Design the front wall of a robot's wrist, which holds the swinging stem, its reducer and two servos. Heights count from the tilt axis, depths forward from the wall's rear face.

- Stem: trunnion 40 mm with bearing 40 x 52 x 7, depth −11 to −4, in a 60 mm recess with its floor at −12.
- Reducer: ring 70 mm across, rear face at 6, eight M3 screws on radius 31; its 50.8 mm cup reaches back to −1.5.
- Servos behind: 40 mm square, spigot 30, M4 on a 46 mm circle, heights 98.9 and 141; each slides ±1.5 mm for its belt.
- Housing behind: M5 threads at (±40, 82) and (±40, 152), 4 mm dowels at (40, 132) and (−40, 98).
- Cover in front: 96 mm wide, M3 screws from behind at (±39, 60).

Loads: 57 N m from the reducer, 500 N on the bearing. 150 a year.

The bearing lies behind the wall, inside the stem's recess, and the reducer's cup starts just in front of it. A boss on the wall's rear reaches in there, so bearing and reducer share one part and stay in line.

I mill wall and boss from one block of 6061-T6 in two set-ups. The wall is 8 mm thick and 96 mm wide, round about the tilt axis and square at the top, 167 mm up. The boss is 58 mm across, 1 mm clear of the recess all round, and ends at −11 with the 52 mm bearing seat. A 2 mm lip stops the bearing. In front of it a 53 mm bore clears the cup, and a 70 mm seat, 2 mm deep, centres the ring.

Eight M3 threads share 57 N m: 57 / (0.031 × 8) = 230 N each. The servos' spigot and screw holes are slots with 3 mm of travel. Dowel holes repeat the wall's place on the housing.

The part in build123d (millimetres):

```python
"""Front cheek, the wall of the brief. Y counts up from the wrist's pivot on the forearm, 122 above the tilt axis; Z counts forward from the wall's rear face."""

import math
from build123d import *

TILT_AXIS = (-106, -122)  # from the wrist pivot
LIGHT_PRESS = 0.02
LEAD_IN = 0.5
CLEAR = {3: 3.4, 4: 4.5, 5: 5.5, 6: 6.6, 8: 9, 10: 11, 12: 13.5, 16: 18}
WRIST_HALF = 48
WRIST_ROOF = [(-142, 47), (-42, 81), (-20, 85), (4, 82)]
FRONT_PLATE_T = 8
PLATE_SCREWS = [(40, 30), (40, -40)]
NOSE_SCREW = (39, -62)
SERVO_40 = dict(square=40, spigot=30, bolt_r=23, shaft=8, flat=0.5, boss=(24, 14, 16), port_x=26)
TILT_DRIVE = dict(length=120, reach=25, teeth=(32, 40), bores=(8, 22), hub=20, centres=98.9, z=19.5)  # belt HTD 306-3M
TURN_DRIVE = dict(length=106, reach=35, teeth=(24, 24), bores=(8, 8), hub=18, centres=141, z=28.5)  # belt HTD 354-3M
TAKE_UP = 1.5
TILT_WAVE = dict(case=70, cup=50.8, room=53, face=-4, boss=0, seat=6, end=12, case_r=31, bolt_r=15, bore=16)  # size 20
TRUNNION_BEARING = (40, 52, 7)
TRUNNION_BOSS = 58
CUT = Mode.SUBTRACT


def polar(radius, angle, centre=(0, 0)):
    return centre[0] + radius * math.cos(math.radians(angle)), centre[1] + radius * math.sin(math.radians(angle))


def circle_of(radius, count, start=0):
    return [polar(radius, start + 360 * k / count) for k in range(count)]


def mirrored(points):
    return [p for x, y in points for p in ([(x, y), (-x, y)] if x else [(x, y)])]


def top(z, points):
    """Places on a face that looks up."""
    return [Pos(x, y, z) for x, y in points]


def under(z, points):
    """Places on a face that looks down."""
    return [Pos(x, y, z) * Rot(180, 0, 0) for x, y in points]


class Round(float):
    """As the third number of a profile's corner: a radius in place of a chamfer."""


def broken(profile):
    """The corners of a turned profile; a third number chamfers that corner."""
    points = []
    for before, here, after in zip(profile[-1:] + profile[:-1], profile, profile[1:] + profile[:1]):
        corner = Vector(here[:2])
        steps = [(Vector(other[:2]) - corner).normalized() * here[2] for other in (before, after)] if len(here) > 2 else [Vector()]
        points += [(round((corner + step).X, 4), round((corner + step).Y, 4)) for step in steps]
    return points


def turned(profile):
    """A body of revolution about Z from (radius, z) corners."""
    rounds = [corner for corner in profile if isinstance(corner[-1], Round)]
    with BuildPart(mode=Mode.PRIVATE) as body:
        with BuildSketch(Plane.XZ) as section:
            Polygon(*broken([corner[:2] if corner in rounds else corner for corner in profile]), align=None)
            for r, z, radius in rounds:
                fillet(section.vertices().sort_by_distance((r, z))[0], radius)
        revolve(axis=Axis.Z)
    return body.part


def tube(bore, outside, z0, z1):
    return turned([(bore / 2, z0), (outside / 2, z0), (outside / 2, z1), (bore / 2, z1)])


def through(d, depth):
    return tube(0, d, -depth, 0)


def seat(d, depth):
    """A close bore with its lead-in."""
    return turned([(0, 0), (d / 2 + LEAD_IN, 0), (d / 2, -LEAD_IN), (d / 2, -depth), (0, -depth)])


def holes(tool, places):
    """Cuts the tool from the piece that is being built, at each place."""
    with Locations(*places):
        add(tool, mode=CUT)


TILT_X, TILT_Y = TILT_AXIS
TILT_MOTOR_Y, TURN_MOTOR_Y = (TILT_Y + drive["centres"] for drive in (TILT_DRIVE, TURN_DRIVE))
PLATE_HOLES = mirrored(PLATE_SCREWS)
NOSE_HOLES = mirrored([NOSE_SCREW])
PLATE_DOWELS = [(40, 10), (-40, -24)]
PLATE_TOP = WRIST_ROOF[0][1] - 2


def cheek_outline(height):
    """A cheek of the clevis: round about the tilt axis, and square at the top."""
    with BuildSketch(mode=Mode.PRIVATE) as outline:
        with Locations((0, TILT_Y)):
            Circle(WRIST_HALF)
            Rectangle(2 * WRIST_HALF, height - TILT_Y, align=(Align.CENTER, Align.MIN))
    return outline.sketch


TILT_GEAR_HOLES = circle_of(TILT_WAVE["case_r"], 8, 22.5)
SERVO_40_HOLES = circle_of(SERVO_40["bolt_r"], 4, 45)
TILT_GEAR_TAPS = top(TILT_WAVE["seat"], [(x, y + TILT_Y) for x, y in TILT_GEAR_HOLES])
WRIST_MOTORS = [(0, TILT_MOTOR_Y), (0, TURN_MOTOR_Y)]
MOTOR_SLOTS = [(x, y + motor_y) for _, motor_y in WRIST_MOTORS for x, y in SERVO_40_HOLES]
BOSS_END = TILT_WAVE["face"] - TRUNNION_BEARING[2]


def take_up_slot(width, depth):
    """Lets a wrist motor slide to tension its belt."""
    with BuildPart(mode=Mode.PRIVATE) as slot:
        with BuildSketch():
            SlotCenterToCenter(2 * TAKE_UP, width, rotation=90)
        extrude(amount=-depth)
    return slot.part


with BuildPart() as cheek:
    extrude(cheek_outline(PLATE_TOP), FRONT_PLATE_T)
    with Locations((0, TILT_Y)):  # reaches into the stem with the trunnion's bearing, which leaves room for the reducer
        add(tube(0, TRUNNION_BOSS, BOSS_END, 0))
    holes(seat(TRUNNION_BEARING[1] - LIGHT_PRESS, TRUNNION_BEARING[2]), under(BOSS_END, [(0, TILT_Y)]))
    holes(through(TRUNNION_BEARING[1] - 4, -BOSS_END), under(BOSS_END, [(0, TILT_Y)]))
    holes(seat(TILT_WAVE["case"], FRONT_PLATE_T - TILT_WAVE["seat"]), top(FRONT_PLATE_T, [(0, TILT_Y)]))
    holes(through(TILT_WAVE["room"], FRONT_PLATE_T - TILT_WAVE["face"] - 2), top(FRONT_PLATE_T, [(0, TILT_Y)]))
    holes(through(3, TILT_WAVE["seat"]), TILT_GEAR_TAPS)
    holes(take_up_slot(SERVO_40["spigot"], FRONT_PLATE_T), under(0, WRIST_MOTORS))
    holes(take_up_slot(CLEAR[4], FRONT_PLATE_T), under(0, MOTOR_SLOTS))
    holes(through(CLEAR[5], FRONT_PLATE_T), under(0, PLATE_HOLES))
    holes(through(4, FRONT_PLATE_T), under(0, PLATE_DOWELS))
    holes(through(CLEAR[3], FRONT_PLATE_T), under(0, NOSE_HOLES))

result = cheek.part
```
